Children hug this talking plush, and they shouldn't feel the electronics box in its middle. A cloth pouch round the box measures 30.3 mm from side to side and 53.5 mm from front to back, and rises 83 mm from the belly panel. Take the pouch's centre on that panel as datum.

One part, used on both the left and the right, has to pad it; the two meet in the middle plane. The fur's inside lies 54 mm out at each side and 95 mm up, and loose fibre fills what is left. Hard eye posts end 31 mm in front of the datum; the pad may just touch them. On one side a speaker grille, 24 mm across, sits 29 mm up, and a microphone port 58 mm up and 13.5 mm forward. Fibre must stay off both, and sound must get out. The need is 40,000 a year.

Soft open-cell polyurethane, foamed in a shut mould, gives a rounded pad in one shot. Its outside is half an ellipsoid, 44 mm in radius where the two halves meet and 45 mm deep, so at the sides 9 mm is left for fibre. The front is cut flat at 31 mm, where the eye posts end.

A pocket 15.15 mm deep takes half the pouch. It runs out at top and bottom, and opens by 3 degrees so that the mould's core pulls free. Behind it a chamber, 64 x 44 mm at its mouth and 16 mm deep, keeps foam and fibre off speaker and microphone. A 16 mm hole leads the sound on through the last 14 mm.

Chamber and hole sit on the pad's centre line, so it works either way up. One mould therefore serves both sides. The weak places are the thin front wall, 3 to 4 mm, the pouch's bare top, and its corners: they stand up to 6 mm out of the round pad at the top and 10 mm at the bottom, with only fibre over them.

The part in CadQuery (millimetres):

```python
"""Core cushion. The origin is the pad's centre in the middle plane, 44 mm above the datum.

x is upright (the pad works either way up), y points to the back, and z out to the side.
"""

import math

import cadquery as cq

FAR = 200
BELLY_Y = 4.5  # y of the pouch's and the pads' centre in the whole toy; CUSHION_FRONT is a y in the toy too
CLOTH = 0.5
POUCH_PLAY = 0.15
LAP_GAP = 0.1
LEAD_ROOM = 1
CUSHION_R = 44
CUSHION_H = 45
CUSHION_FRONT = -26.5
POCKET_DRAFT, CHAMBER, CHAMBER_H, CHAMBER_DRAFT, SOUND_HOLE_D = 3, (64, 44), 16, 20, 16  # each is cored out, which keeps speaker and microphone free
CASE_W = 50
DRAFT = 1
CASE_BACK = 13.5
CASE_FRONT = 15.5
POUCH_X, POUCH_Y = ((size / 2 + POUCH_PLAY + CLOTH) for size in (CASE_BACK + CASE_FRONT, CASE_W + LEAD_ROOM))
POUCH_END = POUCH_Y + LAP_GAP + CLOTH


def cushion_form():
    """A cushion's outside: z = 0 is the face on which the two meet, and its front is cut back behind the eyes."""
    form = (
        cq.Workplane("YZ")
        .lineTo(CUSHION_R, 0)
        .ellipseArc(CUSHION_R, CUSHION_H, 0, 90)
        .close()
        .revolve(360, (0, 0), (0, 1))
    )
    front = cq.Workplane("XZ", origin=(0, CUSHION_FRONT - BELLY_Y, 0)).rect(FAR, FAR).extrude(FAR)
    return form.cut(front)


def cushion_hollow():
    mouth = POUCH_END + POUCH_X * math.tan(math.radians(POCKET_DRAFT))
    pocket = (
        cq.Workplane("YZ")
        .polyline([(-mouth, 0), (mouth, 0), (POUCH_END, POUCH_X), (-POUCH_END, POUCH_X)])
        .close()
        .extrude(FAR / 2, both=True)
    )
    chamber = (
        cq.Workplane("XY", origin=(0, 0, POUCH_X))
        .slot2D(*CHAMBER)
        .extrude(CHAMBER_H, taper=CHAMBER_DRAFT)
        .faces(">Z")
        .edges()
        .fillet(CHAMBER_H / 2)
    )
    sound_hole = (
        cq.Workplane("XY", origin=(0, 0, POUCH_X + CHAMBER_H))
        .circle(SOUND_HOLE_D / 2)
        .extrude(CUSHION_H - POUCH_X - CHAMBER_H, taper=DRAFT)
    )
    return pocket.union(chamber).union(sound_hole)


result = cushion_form().cut(cushion_hollow())
```
